A drone carries a rope's eye on this pin and drops it when a servo draws the pin sideways. Distances run along the draw from the slot's middle.

- The rope hangs in a 6 mm slot, from -3 to 3 mm.
- Three PTFE-lined bushes of 4 mm bore lie at -7 to -3, 3 to 7 and 13 to 17 mm. The fork that holds them ends at 17 mm.
- The rope pulls with up to 80 N, down or aft, also while the pin is drawn.
- The servo's link draws it 10.7 mm. The link is 2 mm thick and must pull on the pin's axis at 25.5 mm. It turns on a shoulder screw with a 2.5 mm shoulder and 4 mm of M3 thread. A like screw holds its other end to the servo's horn, and each of its 4.2 mm holes has 0.23 mm of play on a 3.97 mm shoulder.
- Shut, the pin must not stall the servo.
- Outdoors, in humid air; 300 a year.

The hardest moment is the draw, when the tip has left the first bush and the rope hangs on a free end. With 80 N at the slot's far side, 6 mm from the next bush, a 3.98 mm pin bends with 78 MPa. Stainless 303 bears that, turns well and doesn't rust into the bushes.

The tip lies at -7.5 mm when shut, right through the first bush, and would lie at 3.2 mm when drawn, but half the play at each end of the link takes 0.23 mm from the draw. So it stops at 3.0 mm, level with the slot's wall and with nothing to spare. A 0.6 mm chamfer at 45 degrees sheds an eye that still touches the tip, and helps the pin back into the first bush.

The head is 10 mm across and starts at 17.5 mm, half a millimetre off the fork, so the servo never pushes against a stop. Beyond a 3 mm collar it is milled flat, 1.25 mm below the axis. A 2 mm link with 0.5 mm of play then sits centred on the pin's axis and doesn't tilt it. An M3 thread through the flat takes the link's screw.

The model, in build123d:

```python
"""Release pin. Along z, the way it draws, with z = 0 in the middle of the rope's slot; shut, the head stands just clear of the fork, so that the servo doesn't stall."""

from build123d import *

UP = (Align.CENTER, Align.CENTER, Align.MIN)
DOWN = (Align.CENTER, Align.CENTER, Align.MAX)
FORK_PRONGS = (-8, 17)
PIN_D = 3.98
PIN_TIP, PIN_NECK, PIN_HEAD_D, PIN_HEAD_L, PIN_COLLAR, PIN_EYE = -7.5, FORK_PRONGS[1] + 0.5, 10, 13, 3, 25.5
LINK_T = 2
LINK_PLAY = 0.5
PIN_FLAT = -(LINK_T + LINK_PLAY) / 2  # the link pulls on the pin's axis

with BuildPart() as pin:
    with Locations((0, 0, PIN_NECK)):
        Cylinder(PIN_HEAD_D / 2, PIN_HEAD_L, align=UP)
        Cylinder(PIN_D / 2, PIN_NECK - PIN_TIP, align=DOWN)
    chamfer(pin.edges().sort_by(Axis.Z)[0], 0.6)
    with Locations((PIN_FLAT, 0, PIN_NECK + PIN_COLLAR)):
        Box(PIN_HEAD_D, PIN_HEAD_D, PIN_HEAD_L, align=(Align.MIN, Align.CENTER, Align.MIN), mode=Mode.SUBTRACT)
    with Locations(Location((0, 0, PIN_EYE), (0, 90, 0))):
        Cylinder(1.5, 2 * PIN_HEAD_D, mode=Mode.SUBTRACT)

result = pin.part
```
